One pinion is to serve all four geared joints of a service robot, on motor shafts 6 mm across with a flat 2.5 mm from the centre. It drives acetal gears of module 1 with 60, 72 and 45 teeth, 6 to 8 mm wide, at centre distances of 39, 45 and 31.5 mm, and sees at most 0.72 N m before a clutch slips. Some motors leave shaft from 6.5 to 21 mm off their face and one from 1 to 15 mm; on that one the end next to the motor passes a 13.5 mm hole in a 3 mm steel arm that lies against the motor's face, and the pinion must come off without a puller. Yearly need: 140,000.

The three centre distances all give 18 teeth: 39 × 2 − 60, and likewise for the others. At 20° that is just enough to avoid undercut. The load is 0.72 N m/9 mm = 80 N, which on 6 mm of tooth bends the root to about 43 MPa, easy for sintered steel.

140,000 a year pays for a press tool. The D-shaped bore comes from the core rod, so the flat carries the torque and needs no broaching. The teeth are 8 mm wide, and the hub is 12.5 mm across: it passes the 13.5 mm hole and stays inside the 15.5 mm root circle, so the part presses in steps.

The whole is 14 mm long and fits every shaft, either way round. Only the M3 set screw is tapped afterwards. It sits 10.4 mm from the toothed end, between the teeth and the steel arm, and bears on the shaft's flat.

The part in CadQuery (millimetres):

```python
"""Pinion. The flat in its bore drives it. With the set screw loose it comes off, and frees its motor."""

import math
import cadquery as cq

MOTOR_SHAFT = 6
MOTOR_FLAT = 2.5
MODULE = 1
PINION_TEETH = 18
GEAR_W = 8
PINION_L = 14
PINION_HUB_D = 12.5
PINION_SCREW_AT = GEAR_W + 2.4


def motor_flat(play=0):
    r, flat = (MOTOR_SHAFT + play) / 2, MOTOR_FLAT + play / 2
    x = math.sqrt(r**2 - flat**2)
    return cq.Workplane("XY").moveTo(-x, -flat).threePointArc((0, r), (x, -flat)).close()


def gear(teeth, turn=0, backlash=0.12):
    """Involute teeth of 20 degrees, the first one at the angle turn."""
    pitch = MODULE * teeth / 2
    base, root, tip = pitch * math.cos(math.radians(20)), pitch - 1.25 * MODULE, pitch + MODULE
    roll = lambda r: math.sqrt(max(r * r / base**2 - 1, 0)) - math.acos(min(base / r, 1))
    half = lambda r: (math.pi * MODULE / 2 - backlash) / (2 * pitch) + roll(pitch) - roll(r)
    at = lambda r, a: (r * math.cos(a), r * math.sin(a))
    low = max(base, root)
    profile = cq.Workplane("XY")
    for k in range(teeth):
        a = math.radians(turn) + 2 * math.pi * k / teeth
        start = at(root, a - half(low))
        profile = profile.lineTo(*start) if k else profile.moveTo(*start)
        if low > root:
            profile = profile.lineTo(*at(low, a - half(low)))
        profile = (
            profile.threePointArc(at(pitch, a - half(pitch)), at(tip, a - half(tip)))
            .lineTo(*at(tip, a + half(tip)))
            .threePointArc(at(pitch, a + half(pitch)), at(low, a + half(low)))
        )
        if low > root:
            profile = profile.lineTo(*at(root, a + half(low)))
    return profile.close()


hub = cq.Workplane("XY").circle(PINION_HUB_D / 2).extrude(PINION_L)
screw = cq.Workplane("XZ", origin=(0, 0, PINION_SCREW_AT)).circle(3 / 2).extrude(PINION_HUB_D)

result = (
    gear(PINION_TEETH, 180 / PINION_TEETH)
    .extrude(GEAR_W)
    .union(hub)
    .cut(motor_flat(0.04).extrude(PINION_L))
    .cut(screw)
)
```
